We need a hand-operated screw that pulls the two halves of a drone arm's joint together. Measure along its axis from the joint face.

The fixed half has a steel M6 thread from 0.3 to 10.3 mm behind the face. The moving half is 14 mm thick with a 6.4 mm clearance hole. On its outside lies a disc spring, 12.5 × 6.2 × 0.7 mm, 1 mm high when free, which keeps the preload. An upright 3 mm pin crosses the moving half 10.5 mm from the face, its centre 3.9 mm beside the axis; it must stop the screw from getting lost. A sprung 3 mm ball in the moving half, 9 mm from the axis, is there to prevent loosening.

The arm's sleeve, 34 mm thick, runs parallel, 29 mm between axes. Tightening needs 0.9 N m by a gloved hand and gives 790 N. Undone, the screw must leave the fixed half completely. Daily use in spray; 1,200 a year.

Everything is round except the knurl and the detent, so I turn it from stainless 303, which cuts freely and stands the spray. The knurl is rolled in the lathe, and the dimples are then milled.

A gloved hand needs a large grip: the knurled knob is 22 mm across and 9 mm thick, and clears the sleeve by about 1 mm. The 0.9 N m take 82 N at the rim, and a wet glove would slip on a smooth one, so the knob has a straight knurl: 69 grooves at 1 mm pitch, 0.4 mm deep, with 22 mm over the crests. Under it, 20 dimples on a 9 mm radius give the ball a stop every 18 degrees, or 0.05 mm of travel.

The shank is 22 mm long with M6 only on its last 8 mm. Eight turns bring the tip out of the fixed half. Behind the thread, a 4.4 mm waist passes the pin with 0.2 mm to spare, while the thread cannot, so the screw stays captive. At 790 N the waist carries 52 MPa.

A 6 mm neck, 2 mm long, centres the disc spring. When the screw is out, the spring can drop on to the waist, so a 30 degree cone leads it back up.

The part in build123d (millimetres):

```python
"""Lock screw. Draws the two lugs together through a disc spring. Its waist keeps it in the moving half, and a sprung ball drops into the dimples. Origin under the knurled knob."""

import math
from build123d import *

LEAD_IN = 0.5
LOCK_D = 6
LOCK_L = 22
LOCK_THREAD_L = 8
LOCK_WAIST = 4.4
LOCK_NECK = 2
LOCK_RAMP = 30  # the cone that leads the disc spring from the waist back on to the neck
KNOB_D, KNOB_L = 22, 9  # large enough for gloves
KNURLS, KNURL_DEPTH = 69, 0.4  # straight grooves at 1 mm pitch, which a wet glove can grip
DIMPLES = 20
DIMPLE_R = 9
DIMPLE_D = 2.2
UP = (Align.CENTER, Align.CENTER, Align.MIN)
sin, cos, tan = (lambda a, f=f: f(math.radians(a)) for f in (math.sin, math.cos, math.tan))


def turned(*profile):
    """A piece revolved about z from (radius, z) points."""
    with BuildPart() as piece:
        with BuildSketch(Plane.XZ):
            Polygon(*profile, align=None)
        revolve(axis=Axis.Z)
    return piece.part


LOCK_RAMP_L = (LOCK_D - LOCK_WAIST) / 2 / tan(LOCK_RAMP)

r, waist, knob, thread_end = LOCK_D / 2, LOCK_WAIST / 2, KNOB_D / 2, LOCK_THREAD_L - LOCK_L
with BuildPart() as screw:
    add(turned((0, -LOCK_L), (waist, -LOCK_L), (r, r - waist - LOCK_L), (r, thread_end), (waist, thread_end), (waist, -LOCK_NECK - LOCK_RAMP_L), (r, -LOCK_NECK), (r, 0),
               (knob - LEAD_IN, 0), (knob, LEAD_IN), (knob, KNOB_L - LEAD_IN), (knob - LEAD_IN, KNOB_L), (0, KNOB_L)))
    with PolarLocations(DIMPLE_R, DIMPLES):
        Cone(DIMPLE_D / 2, 0, DIMPLE_D / 2, align=UP, mode=Mode.SUBTRACT)
    with PolarLocations(knob, KNURLS, 180 / KNURLS):  # a square on its corner cuts each groove
        Box(KNURL_DEPTH * math.sqrt(2), KNURL_DEPTH * math.sqrt(2), KNOB_L, rotation=(0, 0, 45), align=UP, mode=Mode.SUBTRACT)

result = screw.part
```
